Behind a charger's door, a dust filter stands on edge in a slot between the side wall and a steel partition. This part closes the slot's front, so that air can't pass round the filter, and comes off each time the filter is renewed. x counts from the screw line toward the wall, y from the slot's middle, in mm.

- Two M4 nuts in the partition, at x 0, y ±140.
- Partition's edge at x 8, side wall at x 44.5. The slot's ends are closed by sheet edges as far out as y ±182.5.
- A 3 mm foam gasket is glued to the part's back; 2 mm spacers at the screws set its squeeze. It also presses sideways on the wall.
- A fixed guard begins at y -191 and stays on during the change.
- Only slight air pressure; dust and damp.
- 2,000 a year.

All edges of the slot lie in one plane, and the gasket evens out the rest, so I drew a flat plate with a rim along each long edge, cut from 1 mm galvanised sheet by laser and folded on a press brake. It needs no paint inside the box.

It is 52 x 366 mm, and 12 mm high at the rims. One long edge overlaps the partition by 16 mm, which gives the screws and the gasket their seat. The other stops 0.5 mm short of the wall, so the plate goes in without scraping; there the gasket's edge does the sealing. The ends reach y ±183, just past the sheet edges, and stay 8 mm clear of the guard.

Two screws make a filter change short. They are enough for the slight air pressure, and with the rims for the gasket too. Their holes are 4.8 mm, so the plate can shift a little to fit the wall. No screw holds the wall side; the plate's own stiffness keeps it down over 44 mm. The rims' free corners are rounded to 2 mm.

The rims make the plate stiff along its length. The spacers let the foam be squeezed from 3 to 2 mm. Soft foam (25 kPa at 25%) then pushes back with about 33 kPa, or 0.5 N per mm of length on the 16 mm seat. Between the screws, 280 mm apart, 0.011 N per mm is enough to bow a plate without rims by 1 mm, which is the whole squeeze. The foam would lift it at the middle, and air and dust could pass there. So both long edges have a rim 12 mm high, folded away from the gasket and within the 52 mm. Even the full 0.5 N per mm then bows the plate by only about 0.25 mm. The seat lies 18 mm beside the plate's middle, so the foam also twists the plate, which lifts the seat by about another 0.15 mm. Over half the squeeze is left.

CAD program (FreeCAD, mm):

```python
"""Filter cover."""

import FreeCAD as App
import Part
from FreeCAD import Vector

THIN = 1
SHEET = 1.5
BOX_W = 540
WALL_X = BOX_W / 2 - SHEET
FILTER_COVER_X, FILTER_COVER_L, FILTER_SCREW_X, FILTER_SCREW_YS = 216, 366, 224, (-140, 140)
FILTER_COVER_RIM = 12  # holds the gasket down between the screws

half = FILTER_COVER_L / 2
left, right = FILTER_COVER_X - FILTER_SCREW_X, WALL_X - 0.5 - FILTER_SCREW_X
section = [(left, 0), (right, 0), (right, FILTER_COVER_RIM), (right - THIN, FILTER_COVER_RIM),
           (right - THIN, THIN), (left + THIN, THIN), (left + THIN, FILTER_COVER_RIM), (left, FILTER_COVER_RIM)]
outline = Part.makePolygon([Vector(x, -half, z) for x, z in section + section[:1]])
cover = Part.Face(outline).extrude(Vector(0, FILTER_COVER_L, 0))
# The rims' free corners
cover = cover.makeFillet(2, [e for e in cover.Edges
                             if e.BoundBox.ZMin > FILTER_COVER_RIM - THIN / 2 and e.BoundBox.YLength < THIN])
# The folds, inside and then outside
for radius, z in ((THIN, THIN), (2 * THIN, 0)):
    cover = cover.makeFillet(radius, [e for e in cover.Edges
                                      if e.BoundBox.YLength > half and abs(e.BoundBox.ZMax - z) < 0.1])
for y in FILTER_SCREW_YS:
    cover = cover.cut(Part.makeCylinder(2.4, THIN + 2, Vector(0, y, -1)))

result = cover
Part.show(result)
```
